A lithium-ion cell lies on the deck of a school robot, over two openings through which fingers could reach it. This piece goes between cell and deck; 300 are needed a year.

Positions are from the cell's centre, x left and y rearward:
- The cell is 40 × 30, with a protection board 2 long and 24 wide on its right end. Foam tape, 38 × 24, sticks it down.
- The deck is 5 thick. Its openings, with R2 corners and a 0.5 chamfer round their top edges, run from x 2.5 to 24 and from x −37 to −15.5, both from y −12 to 12.5.
- A cover stands round the cell. Inside it measures 40.4 × 30.4, plus a bay 2 × 24.4 at the right end.
- The cell's place must be fixed before the cover goes on.
- Height is scarce under the cover.

It needs a closed surface for the tape and something to stop it sliding. A plate 1 mm thick follows the outline of the cell and its protection board, so it fits inside the cover. Two pads reach 1.2 mm down into the deck's openings, with 0.2 mm play at the edges that guide them. They locate the cell without screws, and they use depth that the deck already has.

Over the openings right under the cell, plate and pad together are 2.2 mm thick. The pads are cut off at the cell's outline, so one is 17.3 mm wide and the other only 4.3 mm. Their lower edges are chamfered by 0.3 mm to find the openings. Between that chamfer and the deck's own, 0.4 mm of upright edge guides them.

I print it in PETG with the tape's face on the bed. That face comes out flat for the adhesive, and the pads build upward.

CAD program (CadQuery, mm):

```python
"""Cell floor. It shuts the deck's windows under the cell, and two pads locate it in them.

The origin is in the middle of the robot's axle, on the deck's top, and the cell's centre is at CELL_AT: x left, y rearward, z up.
"""

import cadquery as cq

WINDOW_X, WINDOW_Y = (9, 30.5), (-44, -19.5)
LEAD_IN = 0.3
PLAY = 0.2
CELL_SIZE = (40, 30, 10)
CELL_AT = (6.5, -32)
PROTECTION_L = 2
PROTECTION_W = 24
CELL_FLOOR_T = 1
CELL_KEY_H = 1.2
CELL_END = (CELL_AT[0] - CELL_SIZE[0] / 2, CELL_AT[1])


def deck_windows(depth, play=0):
    return (
        cq.Workplane("XY")
        .pushPoints([(s * sum(WINDOW_X) / 2, sum(WINDOW_Y) / 2) for s in (-1, 1)])
        .rect(WINDOW_X[1] - WINDOW_X[0] - 2 * play, WINDOW_Y[1] - WINDOW_Y[0] - 2 * play)
        .extrude(-depth)
        .edges("|Z")
        .fillet(2 - play)
    )


def rounded_plate(at, length, width):
    return (
        cq.Workplane("XY")
        .center(*at)
        .rect(length, width)
        .extrude(CELL_FLOOR_T)
        .edges("|Z")
        .fillet(0.5)
    )


outline = cq.Workplane("XY").center(*CELL_AT).rect(*CELL_SIZE[:2]).extrude(-CELL_KEY_H)
pads = deck_windows(CELL_KEY_H, PLAY).intersect(outline).faces("<Z").edges().chamfer(LEAD_IN)

floor = (
    rounded_plate(CELL_AT, *CELL_SIZE[:2])
    .union(rounded_plate(CELL_END, 2 * PROTECTION_L, PROTECTION_W))
    .union(pads)
)

result = floor
```
